- Left landing leg of a 108 kg spraying quadcopter. It joins the frame to two rubber feet.
- Datum: middle of the airframe in the arm plane; x left, y to the tail, z up, in mm.
- Front socket: starts at (179, -304, -40) and runs along (0.157, -0.333, -0.930). Rear socket: starts at (181, 215, -40) and runs along (0.194, 0.345, -0.918). Both have a 28.9 bore, 72 deep, with a level 5.2 cross hole 48 from the start. Each is welded to a plate of its own, which is bolted to the frame once the leg is in its socket.
- Feet: sleeves 44 long, centred at (267, -337, -570) and (304, 251, -596), lying along y. Only they may touch the ground.
- Crossbar collars, 44 long, grip the legs at z = -300 in front and z = -378 behind.
- Load: 530 N upward on each foot in a hard landing.
- Wet grass, fertiliser, stones. 400 a year.

Two sockets, two feet and a raised middle can all lie on one line, so the skid is a single tube with no welds. It is 6063, 28.575 x 1.5 mm, which slides into the 28.9 mm sockets. These splay by 40°, so they are pushed onto the tube's ends one at a time, before their plates are bolted to the frame.

The worst bending is at the rear knee, 131 mm from the foot in plan: 530 N x 131 mm / 821 mm³ = 85 MPa, about half of yield.

There are eight bends, all of 63 mm radius, so one bending tool makes them. The tube is bent soft and then aged to T6. The front foot keeps 43 mm of straight tube between its bends, 1 mm less than its 44 mm sleeve, and the rubber takes that up. Between the feet the tube rises about 75 mm, so that stones and stubble don't lift the feet.

The 5.2 mm leg holes are drilled after bending, when their places are settled. Powder coat keeps fertiliser off the metal.

CAD program (CadQuery, mm):

```python
"""Left skid."""

import math
import cadquery as cq

ARM_HEIGHT, NOSE_DOWN = 605, 2.5
ROTOR_X, ROTOR_Y = 868, 792
FRONT = -1
REAR = 1
ENDS = (FRONT, REAR)
ARM_ANGLE = {FRONT: 35.5, REAR: 40}
ARM_LENGTH = {FRONT: 797, REAR: 850}  # hinge pin to rotor axis
RAIL_H = 69.85
RAIL_TOP = RAIL_H / 2
LEG_PLATE_T = 4.76
BASE_BACK = -45
SKID_D = 28.575
SKID_WALL = 1.5
SKID_R = 63
FOOT_D = 42
LEG_SEAT = {FRONT: (-2, -3), REAR: (-2, 0)}  # on the corner block: outward, toward the pin
KNEE = {FRONT: (244, -442, -424), REAR: (272, 378, -472)}
FOOT_RUN = {FRONT: ((264, -403), (270, -285)), REAR: ((305, 322), (303, 196))}
ARCH = {FRONT: (262, -214, -497), REAR: (287, 128, -519)}
STUB_D = 34.925
STUB_BOLT = -48
Z = cq.Vector(0, 0, 1)


def polar(r, degrees):
    return r * math.cos(math.radians(degrees)), r * math.sin(math.radians(degrees))


def rotor_place(end):
    u, v = polar(1, ARM_ANGLE[end])
    return cq.Plane(origin=(ROTOR_X, end * ROTOR_Y, 0), xDir=(u, end * v, 0), normal=(0, 0, 1))


def corner_point(end, outward, across):
    """A point in plan at the left corner; across runs toward the hinge pin."""
    p = rotor_place(end).toWorldCoords((BASE_BACK - ARM_LENGTH[end] + outward, -end * across, 0))
    return p.x, p.y


def on_floor(x, y):
    """The skid's centre line where a foot stands on the floor."""
    c, s = polar(1, NOSE_DOWN)
    return cq.Vector(x, y, (FOOT_D / 2 - ARM_HEIGHT - y * s) / c)


def leg_place(end):
    """Where the leg meets its plate; z runs up the leg, and x toward the upright."""
    top = cq.Vector(*corner_point(end, *LEG_SEAT[end]), -RAIL_TOP - LEG_PLATE_T)
    up = (top - cq.Vector(*KNEE[end])).normalized()
    return cq.Plane(origin=top, xDir=Z - up * up.z, normal=up)


def half(end):
    return [
        leg_place(end).toWorldCoords((0, 0, -9)),
        cq.Vector(*KNEE[end]),
        *(on_floor(*q) for q in FOOT_RUN[end]),
        cq.Vector(*ARCH[end]),
    ]


points = half(FRONT) + half(REAR)[::-1]
path = cq.Wire.makePolygon(points).fillet(SKID_R)

result = (
    cq.Workplane(cq.Plane(origin=points[0], normal=points[1] - points[0]))
    .circle(SKID_D / 2)
    .circle(SKID_D / 2 - SKID_WALL)
    .sweep(path, transition="transformed")
)

for end in ENDS:
    leg = leg_place(end)
    bolt = cq.Plane(origin=leg.toWorldCoords((0, 0, STUB_BOLT)), normal=leg.yDir)
    result = result.cut(cq.Workplane(bolt).circle(5.2 / 2).extrude(STUB_D / 2, both=True))
```
